A motor breaker trips on short circuit when a coil pulls in a plunger. This part closes the magnetic path outside the coil and carries the release. Datum: the coil's axis, and the plane at which the striker's head rests against the part from below.

- Coil: 9.8 mm outside diameter, from height 1.7 to 12.95 mm.
- Its two leads, 1.8 mm thick, run to the same side, centred 4 mm left and right of the axis. They must not be squeezed.
- Below the coil, a fixed core with a 3.3 mm spigot is to be held on the axis.
- Above it, a plastic bobbin with a 6.19 mm sleeve is to be held. Its flange rests at height 14.7 mm, and the 4.1 mm plunger slides inside.
- The whole release hangs on a copper riser, 5.3 mm wide, whose flat face stands 9.3 mm from the axis on the leads' side and ends at height 12.7 mm.
- The release must act between 200 and 320 A.
- 900,000 a year.

Flux needs a short steel path from the fixed core round the coil to the plunger. A C-shaped strip gives that in one piece, with a flat back to braze to the copper riser. I choose DC01, 1.5 mm thick, bent in a progressive die and copper plated.

The heights leave about 1.7 mm above and below the coil. Arms of 1.5 mm fit there and keep 11.7 mm between them for a coil 11.25 mm high.

The arms end in discs of 9.6 mm, about the size of the coil. Toward the back they narrow to 5.6 mm, because the two leads pass with only 6.2 mm between them. That leaves 0.3 mm on each side.

The lower hole is 3.25 mm and grips the core's 3.3 mm spigot. The upper one is 6.1 mm, and the bobbin's sleeve presses into it. Both are on one axis, so the plunger meets the core squarely.

The model, in build123d:

```python
"""Yoke. The coil's axis stands at X = 0, Y = -2.5; the brief's zero height is Z = 40.3, and the leads run toward -Y."""

from build123d import *

DRAFT = 0.55
BAR_T = 1.2
BEND_R = 1.2
LOAD_RISER = 12.4
COIL_Y = -2.5
YOKE_Z = 40.3
YOKE_T = 1.5
YOKE_TOP = 55
CORE_SPIGOT = 3.3
CUT, KEEP = Mode.SUBTRACT, Mode.INTERSECT


def rise(sketch, z0, z1, mode=Mode.ADD, draft=None):
    """Extrudes a sketch from z0 to z1. If longer than 3 mm it narrows toward z1 by the mould's draft."""
    taper = DRAFT * (abs(z1 - z0) > 3) if draft is None else draft
    solids = extrude(sketch.sketch, abs(z1 - z0), taper=taper, mode=Mode.PRIVATE).solids()
    add([Pos(0, 0, z0) * (s if s.center().Z * (z1 - z0) > 0 else s.mirror(Plane.XY)) for s in solids], mode=mode)


def disc(d, z0, z1, at=(0, 0), mode=Mode.ADD, draft=0):
    """A round boss or hole along Z."""
    with BuildSketch() as s:
        circles(d, at)
    rise(s, z0, z1, mode, draft)


def outline(points, r=0, mode=Mode.ADD):
    """A polygon with round corners, in a sketch."""
    face = Face(Wire.make_polygon(points))
    face = face.fillet_2d(r, face.vertices()) if r else face
    add(face if face.normal_at().Z > 0 else -face, mode=mode)


def circles(d, *centres, mode=Mode.ADD):
    with Locations(*centres):
        Circle(d / 2, mode=mode)


def strip(path, t, half, plane=Plane.YZ):
    """Sheet metal bent along a centre line."""
    with BuildSketch(plane) as s:
        with BuildLine(mode=Mode.PRIVATE) as centre:
            FilletPolyline(*path, radius=BEND_R + t / 2)
        for side in (Side.LEFT, Side.RIGHT):
            half_strip = Face(centre.wire().offset_2d(t / 2, side=side))
            add(half_strip if half_strip.normal_at().Z > 0 else -half_strip)
    extrude(s.sketch, half, both=True)


web, low, high = (BAR_T + YOKE_T) / 2 - LOAD_RISER, YOKE_Z + YOKE_T / 2, YOKE_TOP - YOKE_T / 2
with BuildPart() as p:
    strip([(COIL_Y + 5, low), (web, low), (web, high), (COIL_Y + 5, high)], YOKE_T, 5)
    with BuildSketch() as plan:
        circles(9.6, (0, COIL_Y))
        outline([(-2.8, COIL_Y), (-2.8, -15), (2.8, -15), (2.8, COIL_Y)])
    rise(plan, YOKE_Z, YOKE_TOP, KEEP, 0)
    disc(CORE_SPIGOT - 0.05, YOKE_Z, YOKE_Z + YOKE_T, (0, COIL_Y), CUT)
    disc(6.1, YOKE_TOP - YOKE_T, YOKE_TOP, (0, COIL_Y), CUT)

result = p.part
```
